Inside a monochromator a thin wheel with slits of different widths turns in the light. Its motor sits outside, on the lid above. You are to connect the two. 600 a year, one each.

Heights are from the motor's mounting face, downward, on the motor's axis.

- Motor: shaft 5 mm, ending at 20, with a flat 2 mm from the axis; its pilot boss ends at 2. Torque 0.1 N m at most.
- The lid has a 12.6 mm hole from 2.5 to 11.5.
- Wheel: 0.5 mm stainless shim with a 6.2 mm centre hole, its upper face at 74. It is fixed from below, where a 9 mm pocket leaves room down to 77.5.
- A mirror mount's side stands 8 mm from the axis.
- A hex key can reach the axis only from the side, at 16.
- The wheel must run true, as its slits sit at 16 mm radius, and it must not scatter light.

This is a plain turned aluminium bar, 12 mm in diameter. That leaves 2 mm to the mirror mount and 0.3 mm all round in the lid's hole, so little light passes but nothing rubs.

The top stands at 5.5, clear of the motor's boss. A 5.03 mm reamed bore, 16 mm deep, takes 14.5 mm of shaft, nearly three diameters, which keeps the far end from wobbling. An M3 set screw at 16 bears on the shaft's flat where the key arrives. The flat stands at 2 mm radius, where 0.1 N m puts 50 N on it.

At the lower end a 6 mm spigot centres the wheel to within 0.1 mm. It is 0.4 mm long under a 0.5 mm shim, so the M4 screw's head clamps the wheel and not the spigot. The thread is 9 mm deep. Black anodising covers the part, since most of its length stands in the light path's room.

The part in OpenSCAD (millimetres):

```openscad
// Slit spindle. Reaches from the motor on the lid down to the slit wheel. z runs up, and the motor's mounting face lies at z = 145.5.

$fn = 96;

PITCH = 0.7;  // M4
SLIP = 0.03;
LEAD = 0.4;
MIDDLE_ARM = 93;
MIRROR_REACH = 60;
CELL_H = 66;
CELL_WALL = 8;
CELL_BEAM = 38;
LID = 10;
Z_FOCUS = CELL_BEAM + MIDDLE_ARM - MIRROR_REACH;
MIRROR_RISE = CELL_BEAM - CELL_WALL;
Z_CEILING = CELL_H + CELL_BEAM + MIRROR_RISE;
Z_LID = Z_CEILING + LID;
SHIM = 0.5;
SPINDLE_D = 12;
SPIGOT_D = 6;
eps = 0.01;

// A hole that enters the face at z = 0 and runs down, with a drill point if wanted.
module hole(d, depth, point = false) {
    tip = point ? d / 2 * tan(20) : 0;
    rotate_extrude()
        polygon([[0, eps], [d / 2, eps], [d / 2, -depth], [0, -depth - tip]]);
}

// Blind thread, drilled two pitches deeper.
module tapped(m, depth) {
    hole(m, depth);
    hole(m - PITCH, depth + 2 * PITCH, point = true);
}

// Blind reamed hole.
module dowelled(d, depth) {
    hole(d, depth);
    hole(round((d - 0.2) * 10) / 10, depth + 1, point = true);
}

Z_SPINDLE_SCREW = Z_CEILING - 4.5;

r = SPINDLE_D / 2;
seat = Z_FOCUS + SHIM;
top = Z_LID - 4;

difference() {
    rotate_extrude()
        polygon([
            [0, seat - 0.4], [SPIGOT_D / 2, seat - 0.4], [SPIGOT_D / 2, seat],
            [r, seat], [r, top - LEAD], [r - LEAD, top], [0, top]
        ]);
    translate([0, 0, top]) dowelled(5 + SLIP, 16);
    translate([0, 0, seat - 0.4]) rotate([180, 0, 0]) tapped(4, 9);
    translate([r, 0, Z_SPINDLE_SCREW]) rotate([0, 90, 0]) hole(3, 4.5);
}
```
